Please design the floor of a small waterproof servo case. It closes the case, holds the circuit board up and takes the heads of the case screws.

Datum is the case floor at its middle, x lengthwise. The case above is 65.8 x 30 mm and starts at z = 6.1; an 0.8 mm cord must seal that joint, and must stay put while the cover is handled. Four channels of 4.6 mm run up the case at (±29, ±11.1). Through each comes a 2.2 mm screw with a 5 mm washer head, bearing at z = 3.3, with a 2.2 x 1 O-ring under it. The board's underside is at 5.6; a foam pad 14 x 14 x 4 mm, centred at x = -15.5, must press it upward. Motor tags hang down to 3.8. A rubber grommet needs a port 5.6 x 3 mm through the -x wall, centred at z = 7.15 and shared with the case.

Rain and mud. 10,000 a year.

The cover is a shallow tray with seals and pegs, so I mould it in PA6-GF30 with everything facing along the mould's opening.

The floor is 2 mm thick, which leaves 1.8 mm under the motor tags. A raised seat brings the foam to z = 2.7; the 4 mm pad then has 2.9 mm and is squeezed by 28%.

The rim carries a groove 1 mm wide and 0.6 mm deep, which squeezes the cord by 25%. Fourteen small nibs narrow it to 0.75 mm, so the cord stays in while the cover is turned over. Pegs of 4.2 mm rise 3 mm into the case channels and locate the cover.

Each corner is notched 1.8 mm high outside, and the tray steps up over it. The screw recess there is 5.2 mm across, with a 3.8 x 1.2 mm gland that squeezes the O-ring by 20% on the shank. The grommet's port cuts 0.45 mm into the rim.

CAD program (CadQuery, mm):

```python
"""Bottom cover."""

import math
import cadquery as cq

LENGTH = 65.8
WIDTH = 30
CORNER_R = 0.6
CASE_BOTTOM = 6.1
DRAFT = 0.6  # on the moulded walls
LEAD_IN = 0.3
PAD_H, PAD_CHAMFER, NOTCH_L, NOTCH_W = 1.8, 0.7, 6.8, 6.6
FLOOR_T, FLOOR_R, TRAY_WALL, NOTCH_WALL, NOTCH_TOP = 2, 0.6, 2.6, 1.5, 5.3
NIB_D, NIB_GRIP, NIB_PITCH = 1, 0.05, 12  # they pinch the cord in its groove
RIM_W, GROOVE_H, SPIGOT_INSET, CORD_D = 0.7, 0.6, 1.7, 0.8  # the groove squeezes the cord by 25%
SCREW_INSET = 3.9
PEG_D = 4.2
PEG_H = 3
SCREW_Z = 3.3
SCREW_CLEAR = 2.4
SCREW_RECESS = 5.2
SCREW_GLAND_D, SCREW_GLAND_H = 3.8, 1.2  # squeezes an O-ring on the shank by 20%
SCREW_X, SCREW_Y = LENGTH - 2 * SCREW_INSET, WIDTH - 2 * SCREW_INSET
LEAD_Z = 7.15
PORT_W = 5.6
PORT_H = 3
CUSHION_X = -15.5
CUSHION_L = 14
CUSHION_W = 14
CUSHION_SEAT_H = 0.7
SLOPE = math.tan(math.radians(DRAFT))


def level(z, x=0):
    return cq.Workplane("XY", origin=(x, 0, z))


def inset_outline(z, inset):
    """The case's outline drawn in by inset, its corners round about the case screws."""
    return level(z).rect(SCREW_X, SCREW_Y).offset2D(SCREW_INSET - inset)


def drafted(top, depth, slope=SLOPE):
    """A solid from the wire top down by depth, its walls leaning in by slope."""
    foot = top.offset2D(-depth * slope, "intersection")[0].translate(cq.Vector(0, 0, -depth))
    return cq.Workplane(obj=cq.Solid.makeLoft([top, foot], True))


def at_screws(z, solid):
    """The solid at each of the case screws."""
    return level(z).rarray(SCREW_X, SCREW_Y, 2, 2).eachpoint(lambda loc: solid.moved(loc), True)


def grommet_notch():
    return level(LEAD_Z, -LENGTH / 2).box(3 * TRAY_WALL, PORT_W, PORT_H)


def bottom_tray():
    """The room under the board, which steps up over each corner notch."""
    x, y = LENGTH / 2 - TRAY_WALL, WIDTH / 2 - TRAY_WALL
    notch_x, notch_y = LENGTH / 2 - NOTCH_L - NOTCH_WALL, WIDTH / 2 - NOTCH_W - NOTCH_WALL
    floor = (
        level(NOTCH_TOP)
        .polyline(
            [
                (x, -notch_y), (x, notch_y), (notch_x, notch_y),
                (notch_x, y), (-notch_x, y), (-notch_x, notch_y),
                (-x, notch_y), (-x, -notch_y), (-notch_x, -notch_y),
                (-notch_x, -y), (notch_x, -y), (notch_x, -notch_y),
            ]
        )
        .close()
        .val()
    )
    floor = floor.fillet2D(1, floor.Vertices())
    room = drafted(floor, NOTCH_TOP - FLOOR_T).faces("<Z").edges().fillet(FLOOR_R)
    return room.union(inset_outline(NOTCH_TOP, TRAY_WALL).extrude(CASE_BOTTOM - NOTCH_TOP))


def seal_groove():
    """The lower seal's groove; nibs on its inner wall keep the cord in it while the cover is handled."""
    inset = RIM_W + CORD_D - NIB_GRIP + NIB_D / 2
    top = level(CASE_BOTTOM)
    return (
        inset_outline(CASE_BOTTOM, RIM_W)
        .extrude(-GROOVE_H)
        .cut(inset_outline(CASE_BOTTOM, SPIGOT_INSET).extrude(-GROOVE_H))
        .cut(top.rarray(NIB_PITCH, WIDTH - 2 * inset, 5, 2).circle(NIB_D / 2).extrude(-GROOVE_H))
        .cut(level(CASE_BOTTOM).rarray(LENGTH - 2 * inset, NIB_PITCH, 2, 2).circle(NIB_D / 2).extrude(-GROOVE_H))
    )


def screw_holes():
    """Head recess, O-ring gland with a chamfered mouth, and shank clearance."""
    gland_top = SCREW_Z + SCREW_GLAND_H
    hole = (
        cq.Workplane("XZ")
        .polyline(
            [
                (0, 0),
                (SCREW_RECESS / 2, 0),
                (SCREW_RECESS / 2, SCREW_Z),
                (SCREW_GLAND_D / 2 + 0.1, SCREW_Z),
                (SCREW_GLAND_D / 2, SCREW_Z + 0.1),
                (SCREW_GLAND_D / 2, gland_top),
                (SCREW_CLEAR / 2, gland_top),
                (SCREW_CLEAR / 2, CASE_BOTTOM + PEG_H),
                (0, CASE_BOTTOM + PEG_H),
            ]
        )
        .close()
        .revolve(360, (0, 0), (0, 1))
    )
    return at_screws(0, hole.val())


outline = level(CASE_BOTTOM).rect(LENGTH - 2 * CORNER_R, WIDTH - 2 * CORNER_R).offset2D(CORNER_R)
cover = drafted(outline.val(), CASE_BOTTOM)
cover = cover.cut(level(0).rarray(LENGTH, WIDTH, 2, 2).rect(2 * NOTCH_L, 2 * NOTCH_W).extrude(PAD_H))
cover = cover.faces("<Z").edges().filter(lambda e: e.Length() > 2 * NOTCH_L).chamfer(PAD_CHAMFER)
cover = cover.cut(bottom_tray()).cut(seal_groove())

cushion_seat = level(FLOOR_T + CUSHION_SEAT_H, CUSHION_X).rect(CUSHION_L - 1, CUSHION_W - 1).offset2D(1)
cover = cover.union(drafted(cushion_seat.val(), CUSHION_SEAT_H, -SLOPE))

# pegs that enter the screw channels
peg_l = CASE_BOTTOM + PEG_H - NOTCH_TOP
peg = cq.Solid.makeCone(PEG_D / 2, PEG_D / 2 - peg_l * SLOPE, peg_l)
cover = cover.union(at_screws(NOTCH_TOP, peg))
cover = cover.faces(">Z").edges().chamfer(LEAD_IN)

cover = cover.cut(screw_holes()).cut(grommet_notch())

result = cover
```
